Background: a humanoid's shin grips the thigh's knee bearings like a fork. This part is the fork's removable inner side on the left leg, fitted after the knee pin is in.

Measured from the knee axis on the shin frame's inner face, y back and z up:
- Four M6 threads in the frame at (-46, -32), (-34, -22), (-10, -39) and (1, -50).
- The knee pin, 20 mm in diameter, stands 5.5 mm out of that face and has an M6 thread in its end. A screw there must draw the pin tight and clamp the bearings through a shim of 28 mm outside diameter.
- The pin's end loads this part with no more than 9 kN.
- A 68 mm drive housing passes at (-26, -86).
- The part stays visible in a window of the leg's cover.
- Yearly need: 100.

The pin needs both support and clamping here, so the bore is blind. It is 20.02 mm wide and 6 mm deep, which leaves 0.5 mm beyond the pin's end. The screw therefore pulls the cheek against the shim and never bottoms on the pin. A 4 mm floor remains under the screw's head.

Even if the whole 9 kN came through the pin, the pressure would be 9,000 / (20 x 5.5) = 82 MPa. Aluminium 7075 takes that easily, and steel would only add weight to a swinging leg.

The four frame screws alone would not hold the cheek. The 9 kN act 42 mm from their middle and twist the cheek with up to 380 N m, while the screws, at 15 kN each, a friction of 0.15 and radii that add up to 82 mm, hold only 15,000 x 0.15 x 0.082 = 185 N m, so it could shift in its 6.6 mm holes. Two hardened dowels, 6 x 20 mm, at (-35, -36) and (1, -39) therefore hold it in place. Even without friction, the one at (1, -39) takes no more than 9 x 50 / 36 = 12.5 kN across the dowels' line and 4.5 kN along it, together 13.3 kN. That is 470 MPa of shear in the dowel and 13,300 / (6 x 9) = 246 MPa on the cheek's hole, which hardened steel and 7075 bear.

I ask the frame's designer for the matching holes, 5.98 mm wide and 11.5 mm deep; the dowels are pressed into them and stand out 9 mm. The holes are reamed through cheek and frame together, with the fork's outer side screwed on and a knee pin in place to line up the bores. The cheek's are then opened to 6.02 mm, so that it slips on and off, and plugged while it is anodised. Each cheek stays with its frame.

I mill it from 10 mm plate. The outline runs tangentially from a 19 mm radius round the pin to 8 mm radii at the outer screws, and the straight lower edge clears the drive housing by 1.3 mm; the program's 70 mm cut round that housing stays just short of the edge and removes nothing. The four frame screws are sunk 6 mm. Clear anodising suits a part that shows.

CAD program (build123d, mm):

```python
"""Left knee cheek."""

import math
from functools import cache
from types import SimpleNamespace
from build123d import *

CLEAR = {1.6: 1.8, 2: 2.4, 2.5: 2.9, 3: 3.4, 4: 4.5, 5: 5.5, 6: 6.6}
SINK = {2: 4.4, 2.5: 5, 3: 6, 4: 7.6, 5: 9.5, 6: 11}
RUN_GAP = 1  # between the plate that holds a module and the bracket that it turns
RETAINER_LIP = 1
SPIGOT = 1.8
SUN_MESH, RING_MESH = 0.99, 0.995  # efficiency of one mesh of ground teeth
SHIELD_SCREWS = (0, 120, 240)
BOARD_POST, MAGNET_GAP = 3.5, 1.4  # from the driver's face to the end shield, and to the encoder rings
SMALL_DRIVER = SimpleNamespace(name="Small driver", d=47, bore=8, guide=5, screw_r=20, screw=2, pin_r=18.5, pin=1, rings=(15.5, 20, 24), sensors=(6.75, 11.7), poles=20, inner=-13, outer=15.5, socket=2, bridge=(8, 12.6, 16.6))


def module_size(**sizes):
    """A module's sizes, with the levels that follow from them."""
    m = SimpleNamespace(**sizes)
    sun, first, second = m.teeth
    fixed, turning = sun + 2 * first, sun + first + second
    inlet, rings = fixed / sun, fixed * second / (turning * first)
    m.ratio = round((1 + inlet) / (1 - rings), 2)
    m.efficiency = (1 + SUN_MESH * RING_MESH * inlet) / (1 - RING_MESH ** 2 * rings) / m.ratio  # with the power that circulates between the two rings
    m.sun, m.steps, m.fixed_ring, m.output_ring = sun * m.tooth, (first * m.tooth, second * m.tooth), fixed * m.tooth, turning * m.tooth  # pitch diameters
    m.rated, m.speed = m.torque * m.ratio * m.efficiency, 10 * math.floor(0.6 * m.rpm / m.ratio)
    m.out = m.plate + RUN_GAP  # where the driven bracket begins
    m.race = (m.bearing[0] + m.bearing[1]) / 2
    m.shrink = round(m.motor / 1100, 2)  # interference of the ring gear in the warmed housing
    m.front, m.shoulder = -RETAINER_LIP, -RETAINER_LIP - m.bearing[2]  # the output bearing's faces
    m.rollers, m.gear_hub = (m.front + m.shoulder) / 2, m.front - SPIGOT - 0.2
    m.gear_top = m.shoulder - 1
    m.gear_end = m.gear_top - m.gears
    m.mesh = round(m.gear_top - 2.2 - m.gears / 10 - m.face, 1)  # between the fixed ring gear and the output ring gear
    m.stack_top = m.gear_end - 8.5
    m.stack_end = m.stack_top - m.stack
    m.end = m.stack_end - 4.5  # rear face of the housing
    m.back = m.end - 3  # rear face of the end shield
    m.board = m.back - BOARD_POST
    m.magnets = m.board + MAGNET_GAP
    m.shield_spots = [polar((m.motor + m.d) / 4, a) for a in SHIELD_SCREWS]
    m.spots = [polar(m.out_circle / 2, 360 / (m.out_screws + 1) * k) for k in range(m.out_screws + 1)]  # the dowel, then the screws
    m.mounts = [polar(m.circle / 2, 360 / m.screws * (k + 0.5)) for k in range(m.screws)]
    m.retainer_spots = [polar(m.circle / 2, 720 / m.screws * k) for k in range(m.screws // 2)]
    m.flange_spots = [polar(m.out_circle / 2 + 0.5, 180 / len(m.spots) + a) for a in (0, 180)]
    return m


LIGHT = module_size(name="Light", d=68, plate=5, seat=1.5, screw=3, screws=8, circle=61.5, bearing=(30, 55, 10), flange=36, out_screw=4, out_screws=5, out_circle=21, dowel=4, gears=11, face=3.8, teeth=(31, 29, 27), tooth=0.6, planets=5,
                    motor=62, stack=11, winding=4.5, rim=1.8, gap=45, rotor_bore=35, ball=(12, 21, 5), tube=(6, 7), shield_screw=(1.6, 6), driver=SMALL_DRIVER, torque=0.57, rpm=4650, peak=50)
CUT = Mode.SUBTRACT
X, Y, Z = Vector(1, 0, 0), Vector(0, 1, 0), Vector(0, 0, 1)


def frame(origin, z, x=None):
    """A place whose z points along z and whose x along x."""
    return Location(Plane(Vector(origin), x_dir=x if x is not None else (Y if abs(Vector(z).X) > 0.99 else X - Vector(z) * Vector(z).X), z_dir=z))


def polar(radius, degrees, centre=(0, 0)):
    return centre[0] + radius * math.cos(math.radians(degrees)), centre[1] + radius * math.sin(math.radians(degrees))


def belt(*wheels):
    """The outline that a belt takes round circles (u, v, radius), listed anticlockwise."""
    spans = []
    for a, b in zip(wheels, wheels[1:] + wheels[:1]):
        spans.append(math.degrees(math.atan2(b[1] - a[1], b[0] - a[0]) - math.acos((a[2] - b[2]) / math.dist(a[:2], b[:2]))))
    edges = []
    for a, b, on, off in zip(wheels, wheels[1:] + wheels[:1], spans[-1:] + spans[:-1], spans):
        if a[2]:
            edges.append(Edge.make_three_point_arc(*(polar(a[2], on + (off - on) % 360 * f, a) for f in (0, 0.5, 1))))
        edges.append(Edge.make_line(polar(a[2], off, a), polar(b[2], off, b)))
    return Face(Wire(edges))


def disc(d, u=0, v=0):
    return Face(Wire.make_circle(d / 2, Plane((u, v, 0))))


def prism(axis, sketch, a, b):
    """A sketch drawn out from a to b along "x" (sketch in y, z), "y" (x, z), "z" (x, y) or the z of a place."""
    if not isinstance(axis, str):
        return axis * prism("z", sketch, a, b)
    plane, way = {"x": (Plane.YZ, X), "y": (Plane.XZ, Y), "z": (Plane.XY, Z)}[axis]
    return Solid.extrude(Pos(way * a) * Location(plane) * sketch, way * (b - a))


def pad(axis, sketch, a, b, mode=Mode.ADD):
    add(prism(axis, sketch, a, b), mode=mode)


def pocket(axis, sketch, a, b):
    pad(axis, sketch, a, b, CUT)


def holes(places, d, a, b):
    """Round holes from a to b along the z of each place."""
    add([prism(place, disc(d), a, b) for place in places], mode=CUT)


ANKLE_DRIVES = frame((14, -26, -86), X, Z), frame((-14, -2, -160), -X, Z)
KNEE_BEARING = (20, 42, 15.4)
CHEEK = 10
CHEEK_SCREWS = ((-46, -32), (-34, -22), (-10, -39), (1, -50))  # round the top of the upper ankle module
CHEEK_DOWEL, CHEEK_DOWELS = 6, ((-35, -36), (1, -39))  # they keep the cheek from turning on the frame; reamed together with it


def on_x(x, spots, side=1):
    return [frame((x, *spot), X * side) for spot in spots]


def knee_cheek(*more):
    """Drawn from its inner face."""
    pad("x", belt((0, 0, 19), *more, (*CHEEK_SCREWS[0], 8), (*CHEEK_SCREWS[-1], 8)), 0, CHEEK)
    pocket("x", disc(LIGHT.d + 2, *tuple(ANKLE_DRIVES[0].position)[1:]), 0, CHEEK)
    holes(on_x(0, CHEEK_SCREWS), CLEAR[6], 0, CHEEK)
    holes(on_x(0, CHEEK_SCREWS), SINK[6], CHEEK - 6, CHEEK)


@cache
def make_left_knee_cheek():
    with BuildPart() as part:
        knee_cheek()
        holes(on_x(0, [(0, 0)]), KNEE_BEARING[0] + 0.02, -1, 6)
        holes(on_x(0, [(0, 0)]), CLEAR[6], 0, CHEEK)
        holes(on_x(0, CHEEK_DOWELS), CHEEK_DOWEL + 0.02, 0, CHEEK)  # slips over the frame's dowels
        mirror(about=Plane.YZ, mode=Mode.REPLACE)
    return part.part


result = make_left_knee_cheek()
```
